When a dock's roof opens after rain, each inner leaf tilts up to 57°, nose down, toward the middle. The first 20° of the roof's swing then take 20 s, so the leaf drains slowly. Water runs over the nose and must end in a gutter that tilts with the leaf, not on the drone.

Datum: the middle of the roof seam, at the roof's top, with the leaf level. The nose is a lip 1.5 mm thick, from 2.5 to 4 mm back, ending 12 mm down. The gutter's front wall stands from 1.5 to 2.5 mm back, its top 24 mm down and its floor 36 mm down; it is 914 mm long. A foam seal on the lip's front ends 10 mm down, its face 1 mm past the middle. An identical leaf closes from the other side. 120 a year.

Slow water clings to a surface until it reaches the lowest line, so that line has to lie inside the gutter at every tilt.

The strip's front face starts level with the seal above it, 1 mm past the middle, and slopes back to a tip 6.5 mm back and 26 mm down. That slope is 25° from upright. At 57° of tilt the face still falls by 8°, so water keeps moving to the tip. The tip hangs 2 mm below the gutter wall's top and 4 mm behind it; a drop that falls at full tilt lands on the inside of that wall.

A groove grips the lip, 2 mm up its front and 6 mm up its back, and glue holds it. The soft front also meets the other leaf's strip without harm.

The section is constant, so it's extruded closed-cell EPDM, cut to the gutter's 914 mm.

The model, in build123d:

```python
"""Drip strip. X runs back from the middle of the seam, Y is the height above the ground, with the roof's top at 602, and Z runs along the seam."""

from build123d import *

ROOF_Z = 602
THIN = 1.5
SEAM = 5
LIP_SIDE = 12
RIB_T = 10
RIB_Y = 441
RIB_STEP = RIB_T + 1  # between the two ribs of a pair under the roof; the gutter is as long as the outermost ribs reach
MIDDLE_SEAL = (3.5, 592, 596)
DRIP_TIP = (6.5, 576)  # the lowest line of an inner leaf's nose at every tilt; it lies inside the gutter
GUTTER_HALF = RIB_Y + RIB_STEP + RIB_T / 2


def drip_section():
    """It grips the lip, and carries the middle seal's face on down and back."""
    (t, top, _), (x, z), face, lip = MIDDLE_SEAL, DRIP_TIP, SEAM / 2, ROOF_Z - LIP_SIDE
    return [(face - t, top), (x, z), (x + 1.5, z + 1), (face + THIN + 2, top + 4), (face + THIN, top + 4), (face + THIN, lip), (face, lip), (face, top)]


with BuildPart() as drip:
    with BuildSketch():
        Polygon(*drip_section(), align=None)
    extrude(amount=GUTTER_HALF, both=True)

result = drip.part
```
